Falling dust must stay out of a linear stage while its saddle runs underneath this part. Datum: x from the rail's end, y from the mid-plane, z from the bed. It rests at z 60 on two housings, at x -13 to 0 and x 440 to 453, with M4 screws at x -6 and 446.5, y ±37.5. Below z 60 the housings are milled back to y ±42. The saddle's deck passes at z 58, out to y ±39. Its sides then drop to gutters at z 44.5, between y ±41.5 and ±45, where its wings rise. A tool plate passes above at z 68. A fitter may lean on the middle with 200 N without the part touching the saddle. 3,000 are made a year.

The section is the same from end to end, so this is an extrusion in 6063-T6: sawn to 465 mm, drilled four times and anodised black.

The skirts do two jobs. They hang into the saddle's gutters, which shields the upper part of the sides, and they give a thin sheet its depth as a beam. With 2 mm flats, a 1.8 mm crown and 1.4 mm skirts the section has about 4,700 mm⁴. At 200 N over 440 mm it bends FL³/48EI = 1.1 mm and sees about 72 MPa at the skirts' edges. The skirts end at z 46, 1.5 mm above the gutters, so 0.4 mm remains.

The middle is raised to z 66, which leaves 2 mm under the tool plate. The skirts clear the housings by 0.6 mm and the gutter's walls by at least 1 mm. Five fine flutes run along each side of the crown.

The model, in CadQuery:

```python
"""Cover."""

import cadquery as cq

CLEARANCE = {2.5: 2.9, 3: 3.4, 4: 4.5, 5: 5.5, 6: 6.6}
RAIL_L = 440
FLANGE_T = 12
LEDGE_Z = 60
TAIL_T = 13
COVER_FROM, COVER_W, COVER_T, SKIRT_Z, SKIRT_T = -12, 88, 2, 46, 1.4
CROWN_Z, CROWN_Y, CROWN_FOOT_Y, CROWN_T = 66, 24, 30, 1.8
FLUTE_YS, FLUTE_W, FLUTE_DEPTH = (12, 13.5, 15, 16.5, 18), 0.8, 0.4
COVER_XS = (-FLANGE_T / 2, RAIL_L + TAIL_T / 2)
COVER_Y = 37.5


def mirrored(half):
    """A closed outline from its +y half."""
    return half + [(-y, z) for y, z in reversed(half)]


def cover_section():
    edge, top = COVER_W / 2, LEDGE_Z + COVER_T
    flutes = [p for y in reversed(FLUTE_YS) for p in ((y + FLUTE_W / 2, CROWN_Z), (y, CROWN_Z - FLUTE_DEPTH), (y - FLUTE_W / 2, CROWN_Z))]
    half = [(CROWN_Y - COVER_T / 3, CROWN_Z - CROWN_T), (CROWN_FOOT_Y - COVER_T / 4, LEDGE_Z), (edge - SKIRT_T, LEDGE_Z), (edge - SKIRT_T, SKIRT_Z),
            (edge, SKIRT_Z), (edge, top), (CROWN_FOOT_Y, top), (CROWN_Y, CROWN_Z), *flutes]
    return mirrored(half)


cover = (
    cq.Workplane("YZ", origin=(COVER_FROM, 0, 0))
    .polyline(cover_section())
    .close()
    .extrude(RAIL_L + TAIL_T - COVER_FROM)
)
cover = (
    cover.edges("|X")
    .filter(lambda e: abs(abs(e.Center().y) - COVER_W / 2) < 0.01 and e.Center().z > LEDGE_Z)
    .fillet(COVER_T / 2)
)
cover = (
    cover.edges("|X")
    .filter(lambda e: CROWN_Y - 1 < abs(e.Center().y) < CROWN_FOOT_Y + 1)
    .fillet(COVER_T)
)

result = (
    cover.copyWorkplane(cq.Workplane("XY", origin=(0, 0, CROWN_Z)))
    .pushPoints([(x, s * COVER_Y) for x in COVER_XS for s in (-1, 1)])
    .hole(CLEARANCE[4])
)
```
